Can you do the foot of an antenna mast on an ocean float? It also closes a port in the pressure hull, against 203 bar of sea water.

From the hull's top face down, the port is a 16 mm seal bore 10.5 mm deep with a tapered entry, then M12 x 1.5 to a depth of 33 mm. The seal is an O-ring of 13 x 1.8 mm, 90 Shore A, with no back-up ring. The mast is a 14 mm rod that leaves your part 80 mm above the face. Its plain end goes 20 mm deep, followed by 13 mm of M12 x 1.5 thread. An O-ring of 11.5 x 1.5 mm sits in that plain end, 15 mm below the mouth, and must seal in your bore. Two antenna leads of 2 mm run down through the middle into the hull, potted in epoxy.

Somebody will grab the antenna: allow 100 N sideways, 540 mm above the face. Keep within 18 mm of the port's axis. The hull is anodised 6061-T6, so mind the corrosion couple. 60 a year.

The same alloy as the hull avoids a couple, so it is 6061-T6, turned from bar and anodised. Both threads lie behind seals and stay bare: the coat would make them bind, and would cut the part off from the hull's zinc anodes. A 26 mm flange sits on the hull's face. Below it a plain pilot carries the O-ring groove. The groove leaves 1.35 mm for the 1.8 mm cord, and 1.30 mm once both faces are anodised, a squeeze of 28 %. An M12 thread follows.

The 100 N makes 54 N m at the face. If the flange tips on its edge, 13 mm out, the stem pulls with 4.2 kN. At the thread relief, 9.6 mm across with a 6 mm bore, that is 94 MPa.

The upper end has a plain 14 mm socket, 20 mm deep, with the thread under it. The plain fit takes the bending, and the thread only pulls. The mast's O-ring seals in the plain bore, 5 mm below the flats. The body is 22 mm across, and at the socket's bottom 48 N m gives 55 MPa.

Two flats, 19 mm apart, take a spanner at the top. They thin the socket's wall to 2.5 mm there, and to 2 mm at the lip, where the lead-in widens the bore, so the mouth should be pull-tested.

The part in CadQuery (millimetres):

```python
"""Mast base."""

import cadquery as cq

M12F = (12, 1.5, 10.5)
ANODISE = 0.025  # what the hard coat adds to a face
PORT_D = 16
STEM_END, STEM_PILOT = -31, -10  # heights from the hull's face
PILOT_PLAY = 0.04 + 2 * ANODISE
PORT_SEAL_Z = -6
PORT_GROOVES = [(4.8, STEM_PILOT - 3, 3), (6.65, PORT_SEAL_Z, 2.5)]
MAST_D = 14
MAST_BORE = 6
MAST_SEAT = 20
MAST_TAP = 15
MAST_BASE_H, MAST_BASE_R, MAST_FLATS, MAST_FLATS_Z = 80, 11, 19, 70


def port_fitting():
    fitting = (
        cq.Workplane("XZ")
        .moveTo(0, STEM_END)
        .lineTo(4.9, STEM_END)
        .lineTo(M12F[0] / 2, STEM_END + 1.1)
        .lineTo(M12F[0] / 2, STEM_PILOT)
        .lineTo(PORT_D / 2 - 0.6, STEM_PILOT)
        .lineTo(PORT_D / 2 - PILOT_PLAY, STEM_PILOT + 1.5)
        .lineTo(PORT_D / 2 - PILOT_PLAY, 0)
        .lineTo(13, 0)
        .lineTo(13, 5.5)
        .lineTo(12.5, 6)
        .lineTo(MAST_BASE_R + 1, 6)
        .tangentArcPoint((MAST_BASE_R, 7), relative=False)
        .lineTo(MAST_BASE_R, MAST_BASE_H - 1)
        .lineTo(MAST_BASE_R - 1, MAST_BASE_H)
        .lineTo(0, MAST_BASE_H)
        .close()
        .revolve(360, (0, 0), (0, 1))
    )
    for r, z, width in PORT_GROOVES:
        groove = (
            cq.Workplane("XZ")
            .moveTo(r, z)
            .rect(15, width, centered=False)
            .revolve(360, (0, 0), (0, 1))
        )
        fitting = fitting.cut(groove)
    return fitting


def mast_socket():
    """The room of the seat and the thread that take one end of the mast, down from z = 0."""
    d, pitch, drill = M12F
    depth = MAST_SEAT + MAST_TAP
    drilled = depth + 2 * pitch
    return (
        cq.Workplane("XZ")
        .polyline([
            (0, 0),
            (MAST_D / 2 + 0.5, 0),
            (MAST_D / 2, -1.5),
            (MAST_D / 2, -MAST_SEAT),
            (d / 2, -MAST_SEAT),
            (d / 2, -depth),
            (drill / 2, -depth),
            (drill / 2, -drilled),
            (0, -drilled - 0.3 * drill),
        ])
        .close()
        .revolve(360, (0, 0), (0, 1))
    )


flats = (
    cq.Workplane("XY", origin=(0, 0, MAST_FLATS_Z))
    .pushPoints([(side * (MAST_FLATS / 2 + 5), 0) for side in (-1, 1)])
    .rect(10, 30)
    .extrude(MAST_BASE_H)
)

result = (
    port_fitting()
    .faces("<Z")
    .workplane(origin=(0, 0, STEM_END))
    .hole(MAST_BORE)
    .cut(mast_socket().translate((0, 0, MAST_BASE_H)))
    .cut(flats)
)
```
